- A spring pushes a robot's bumper rod outward with about 14 N. This part sits on the rod's inner end, stops it there, and works a safety switch when the rod is pushed in.
- Datum: the guide's inner face, on the rod's axis.
- Rod: 18 mm in diameter, standing 3 mm out of the guide at rest, with an M5 thread in its end. It moves 12.5 mm inward.
- Guide opening: 21 mm wide, 18.5 mm high.
- Switch roller: 12 mm in diameter. At rest its axis is 14.8 mm above the rod's axis and 15.2 mm behind the datum.
- The roller must rise 1.5 mm within 3 mm of rod travel. It must then rise at least 2.9 mm but never 4.2 mm, and stay up to the end of the stroke.
- Indoor use, 40 a year.

Stop and cam can be one round part, so the rod's angle doesn't matter. At 40 a year it is turned from bright 303 bar, which needs no coating under the roller.

The diameter is 25 mm. It overlaps the guide's 21 mm opening by 2 mm a side, and it lifts the roller to 12.5 + 6 = 18.5 mm, a rise of 3.7 mm. That lies between 2.9 and 4.2.

A 35° ramp gives the first 1.5 mm of rise in 1.5 / tan 35° = 2.1 mm of travel. The ramp ends in a cylindrical land, 8 mm long with its 0.3 mm chamfer. After the full 12.5 mm the roller is still 2.4 mm from that chamfer, so the switch can't close again.

A recess of 18.1 mm, 3 mm deep, centres the part on the rod, and a 5.5 mm hole takes the M5 screw. The total length is 15 mm.

The model, in OpenSCAD:

```openscad
// Bumper striker. Ends the bumper's way out; as the bumper goes in, its ramp forces the switch open

$fn = 96;

clear_5 = 5.5;  // clearance hole
rod_d = 18;
striker_d = 25;
striker_l = 15;
striker_land = 8;
striker_ramp = 35;
striker_pilot = 3;
eps = 0.01;

module bore(d, z0, z1) {
    translate([0, 0, z0])
        cylinder(d = d, h = z1 - z0);
}

end = striker_d / 2 - (striker_l - striker_land) * tan(striker_ramp);

difference() {
    rotate_extrude()
        polygon([
            [0, 0],
            [striker_d / 2 - 0.3, 0],
            [striker_d / 2, 0.3],
            [striker_d / 2, striker_land],
            [end, striker_l],
            [0, striker_l]
        ]);
    bore(rod_d + 0.1, -eps, striker_pilot);
    bore(clear_5, -eps, striker_l + eps);
}
```
